- The floor of a spraying drone's nose: electronics on top, lamps below, a cover over it and a tub under it.
- Datum: its middle; x right, y forward.
- Cover: its rim follows (±214, -118), (±214, 8), (±100, 116), with M4 screws from above at (±140, -76) and (±60, 78).
- Tub: 154 mm wide inside, M4 screws from below at x = ±88, y = -50, 30 and 90.
- Modules and antennas: M3 pairs 36 mm apart across, centred at (0, 44), (±88, -10) and (±40, -80).
- Lamps underneath: such pairs at (±128, 40), each with a lead going up.
- Many leads rise from a board in the tub near y = -12.
- The modules give off 16 W in closed air. Damp and vibration.
- 20,000 a year.

Everything mounts on one level, so a flat sheet does, with no bends. Aluminium spreads the modules' 16 W, which a plastic floor would hold under them. I take 5052-H32, 2 mm thick, for its resistance to corrosion, and anodise it.

At this volume a compound die blanks the outline and pierces every hole in one stroke, so all the screw patterns keep their places to each other. The outline is the cover's own, with 8 mm corners.

Two millimetres is too thin for M4 threads, and nobody can hold a nut inside the closed nose. So the ten M4 places are 5.4 mm holes for pressed-in clinch nuts. The M3 units have their own threads and need only 3.4 mm holes. An 84 x 44 mm window over the board passes the leads, and a 10 mm hole at each lamp takes its cable. Left bare, these edges could chafe a lead through in this vibration, even the flight controller's. So I have the sheet deburred and line the window with slip-on edging for 2 mm sheet, of plain rubber, since a steel core wouldn't follow the 8 mm corners. Neutral-cure silicone holds it on and fills each lamp's hole round its cable, which also keeps the damp out. The sheet weighs about 0.45 kg.

The part in build123d (millimetres):

```python
"""Deck."""

from build123d import *

SIDES = (1, -1)
CLEAR = {3: 3.4, 4: 4.5, 5: 5.5, 6: 6.6}  # ISO 273 clearance holes
DECK_T = 2
NOSE_OUTLINE = [(214, -118), (214, 8), (100, 116)]
NOSE_SCREWS = [(s * x, y) for x, y in ((140, -76), (60, 78)) for s in SIDES]
TUB_SCREWS = [(s * 88, y) for y in (-50, 30, 90) for s in SIDES]
MODULES = {"Avionics": (0, 44, 90, 60, 28), "Radio module": (88, -10, 64, 56, 24), "Spray module": (-88, -10, 64, 56, 24)}  # x, y, length, width, height
DECK_WINDOW = (0, -26, 84, 44)
LAMP_AT = (128, 40)
LINK_AT = (40, -80)
UNIT_SCREW = 18


def outline(points, r=0.0):
    face = Face(Wire.make_polygon([(x, y, 0) for x, y in points]))
    face = face if face.normal_at().Z > 0 else Face(Wire.make_polygon([(x, y, 0) for x, y in points[::-1]]))
    return face.fillet_2d(r, face.vertices()) if r else face


DECK_UNITS = [spec[:2] for spec in MODULES.values()] + [(s * LINK_AT[0], LINK_AT[1]) for s in SIDES]
LAMPS = [(s * LAMP_AT[0], LAMP_AT[1]) for s in SIDES]


def unit_screws(units):
    return [(x + s * UNIT_SCREW, y) for x, y in units for s in SIDES]


def deck_face():
    with BuildSketch() as deck:
        add(outline(NOSE_OUTLINE + [(-x, y) for x, y in NOSE_OUTLINE[::-1]], 8))
        with Locations(DECK_WINDOW[:2]):
            RectangleRounded(*DECK_WINDOW[2:], 8, mode=Mode.SUBTRACT)  # lined with rubber edging
        with Locations(NOSE_SCREWS + TUB_SCREWS):
            Circle(2.7, mode=Mode.SUBTRACT)  # for M4 clinch nuts
        with Locations(unit_screws(DECK_UNITS + LAMPS)):
            Circle(CLEAR[3] / 2, mode=Mode.SUBTRACT)
        with Locations(LAMPS):
            Circle(5, mode=Mode.SUBTRACT)  # filled with silicone round the lamp's cable
    return deck.sketch.face()


with BuildPart() as deck:
    extrude(deck_face(), DECK_T)

result = deck.part
```
